- Opens and shuts a gravity tap, and is turned by one hand with 20 N or less.
- Datum: the inlet's axis, where it meets the upright barrel. Heights in mm.
- Barrel: 34 mm across, top at 30; thread 28 mm, 4 mm pitch, heights 18 to 30; seal bore 24 mm, heights 6.5 to 15; 10 mm inlet port at 0; conical seat of 70 degrees, 17 mm wide at −7.5, narrowing to 12 mm.
- O-ring: 20.5 mm bore, 2 mm cord, to stay in the seal bore.
- A lug on the barrel, out to 20.5 mm radius at heights 22.5 to 27.5, ends the travel at 185 degrees. The stem must not wind out by accident, yet must come out by hand for washing.
- Top cover: a 25 mm disc with a weld ring of 20.3 mm, 3 mm deep.
- Steam at 121 °C.
- 20,000 a year.

Shutting must end on the seat, so the head's underside stays 2 mm above the barrel. A ball tip of 9 mm radius finds its own centre in the cone. The stem is cored out, with 2.5 mm of wall at the tip, which lets the tip give a little and close on a slightly oval seat.

The O-ring's groove is 20.7 mm across, at height 10.5. The ring is squeezed about 18%, stays above the port and holds the lever where it is left.

The lever reaches 53 mm. Its paddle hangs from the head by a web 2.6 mm thick and 8 mm long, and a toe on the paddle overlaps the lug by 1.2 mm. Lifting the tip about 4 mm bends the web by 7 to 8 degrees and swings the toe clear. The strain is 0.13 × 2.6 / 16 = 2.1%, which PP springs back from.

It is injection moulded: the cavity forms the tip without a seam, and two jaws form thread, groove and lever.

The part in FreeCAD (millimetres):

```python
"""Stem."""

import FreeCAD as App
import Part
from FreeCAD import Vector
from math import radians, sin, tan

GROOVE_W = 2.8
BARREL_D = 34
BARREL_TOP = 30
STOP_R = 20.5
TOE_BITE, TOE_Z, PADDLE_FROM = 1.2, (22.5, 26), 25  # the paddle hangs on the web alone, and its toe reaches back to the stop
STEM_D = 28
STEM_THREAD_L = 12
SEAL_BORE = 24
SEAL_Z = 10.5
STEM_GROOVE_D = 20.7
TIP_R = 9
SEAT_D = 17
SEAT_Z = -7.5
SEAT_ANGLE, SEAT_BITE = 35, 0.02  # the seat is a solid cone of this half angle, which the hollow tip presses into when shut
HEAD_Z = 32
HEAD_T = 4.5
COVER_D = 25
COVER_SUNK = 1
STEM_BORE = 20
LEVER_R = 53
LEVER_H = 16
LEVER_T, LEVER_WEDGE = 6.5, 2  # thickness at the axis; each face closes in by this angle
WEB_W, WEB_T = 24, 2.6  # at its root; the web is the spring that lets the lever lift
PANEL_L, PANEL_H, PANEL_DEPTH, GRIP_RIBS, GRIP_PITCH = 23, 9, 0.4, 4, 2.6
TIP_Z = SEAT_Z - SEAT_D / 2 / tan(radians(SEAT_ANGLE)) + (TIP_R - SEAT_BITE) / sin(radians(SEAT_ANGLE))
HEAD_TOP = HEAD_Z + HEAD_T


def outline(points):
    """A closed wire in the XZ plane through points (x, z); a third number rounds that corner."""
    corners = [Vector(point[0], 0, point[1]) for point in points]
    edges, first, last = [], None, None
    for i, point in enumerate(points):
        corner = corners[i]
        start, end, arc = corner, corner, None
        if len(point) == 3:
            radius = point[2]
            u = (corners[i - 1] - corner).normalize()
            v = (corners[(i + 1) % len(corners)] - corner).normalize()
            half = u.getAngle(v) / 2
            start = corner + u * (radius / tan(half))
            end = corner + v * (radius / tan(half))
            middle = corner + (u + v).normalize() * (radius / sin(half) - radius)
            arc = Part.Arc(start, middle, end).toShape()
        if last is None:
            first = start
        else:
            edges.append(Part.LineSegment(last, start).toShape())
        if arc is not None:
            edges.append(arc)
        last = end
    edges.append(Part.LineSegment(last, first).toShape())
    return Part.Wire(edges)


def turned(points):
    """A solid of revolution about Z through points (radius, height); a third number rounds that corner."""
    return Part.Face(outline(points)).revolve(Vector(0, 0, 0), Vector(0, 0, 1), 360)


def stem_bore():
    """The stem is cored out from the cover's recess."""
    r, root, tip, ledge = STEM_BORE / 2, BARREL_TOP - STEM_THREAD_L, TIP_R - 2.5, HEAD_TOP - COVER_SUNK
    return turned([(0, HEAD_TOP), (COVER_D / 2 + 0.3, HEAD_TOP), (COVER_D / 2 + 0.2, ledge), (r, ledge), (r - 0.3, root + 2), (STEM_GROOVE_D / 2 - 2.2, root - 3), (STEM_GROOVE_D / 2 - 2.4, SEAL_Z - 2),
                   (tip + 0.1, SEAL_Z - 6), (tip - 0.1, TIP_Z - tip, tip - 0.5), (0, TIP_Z - tip)])


r, root, land, groove = BARREL_D / 2, BARREL_TOP - STEM_THREAD_L, SEAL_BORE / 2 - 0.25, STEM_GROOVE_D / 2
low, high, top = SEAL_Z - GROOVE_W / 2, SEAL_Z + GROOVE_W / 2, HEAD_TOP - 0.1
toe, gap, bottom = TOE_BITE - STOP_R, -PADDLE_FROM, top - LEVER_H
turn = App.Rotation(Vector(0, 0, 1), -LEVER_WEDGE) * App.Rotation(Vector(1, 0, 0), 90)
side = App.Placement(turn.multVec(Vector(0, 0, LEVER_T / 2)), turn)

# one side of the lever. Lifting the tip bends the web, and swings the toe out clear of the stop
profile = outline([(gap + 2, top - 1), (0.2 - LEVER_R, top - 1), (-LEVER_R - 0.5, bottom, 1.2), (gap + 2, bottom), (toe, TOE_Z[0]), (toe, TOE_Z[1]), (gap, TOE_Z[1] + 2, 1.2), (gap, top - WEB_T, 1.2), (gap + 2, top - WEB_T + 0.5)])
inner = profile.makeOffset2D(-LEVER_T / 2 * tan(radians(2)), 2).Wires[0]
paddle = Part.makeLoft([profile, inner.translated(Vector(0, -LEVER_T / 2, 0))], True, True)
outside = Part.makeBox(100, 100, 20, Vector(-80, -20, 0))
outside.Placement = side
paddle = paddle.cut(outside)

# thumb panel with grip ribs
panel = Part.makeBox(PANEL_L, PANEL_H, PANEL_DEPTH, Vector(3 - LEVER_R, bottom + 2, -PANEL_DEPTH))
panel = panel.makeFillet(1, [e for e in panel.Edges if abs(e.Length - PANEL_DEPTH) < 1e-6])
for i in range(GRIP_RIBS):
    x = 5 - LEVER_R + (i + 0.5) * GRIP_PITCH - 0.5
    panel = panel.cut(Part.makeBox(1, PANEL_H - 2.5, 3 * PANEL_DEPTH, Vector(x, bottom + 2 + 1.25, -2 * PANEL_DEPTH)))
panel.Placement = side
paddle = paddle.cut(panel)

# web from the head along the paddle's top
web_root, web_end = Vector(6 - r, -WEB_W / 2, top), Vector(-LEVER_R, -1.5, top)
edge = Part.BSplineCurve()
edge.interpolate(Points=[web_root, Vector(gap, -WEB_W / 2 + 5, top), web_end], InitialTangent=Vector(-1, 0.5, 0), FinalTangent=Vector(-1, 0.08, 0))
border = Part.makePolygon([web_end, Vector(-LEVER_R, 0, top), Vector(6 - r, 0, top), web_root])
web = Part.Face(Part.Wire([edge.toShape()] + border.Edges)).extrude(Vector(0, 0, -WEB_T))
lever = paddle.fuse(web).removeSplitter()

stem = turned([(0, HEAD_TOP), (r, HEAD_TOP, 1.2), (r, HEAD_Z), (STEM_D / 2, HEAD_Z, 0.8), (STEM_D / 2, root + 1), (land, root), (land, high), (groove, high, 0.3), (groove, low, 0.3),
               (land, low), (land, low - 1.5), (TIP_R + 0.2, low - 5), (TIP_R, TIP_Z), (0, TIP_Z)])
tip = Part.makeSphere(TIP_R, Vector(0, 0, TIP_Z), Vector(0, 0, 1), -90, 0, 360)
lever = lever.fuse(lever.mirror(Vector(0, 0, 0), Vector(0, 1, 0))).removeSplitter()
stem = stem.fuse(tip).fuse(lever).removeSplitter()

result = stem.cut(stem_bore()).removeSplitter()
Part.show(result)
```
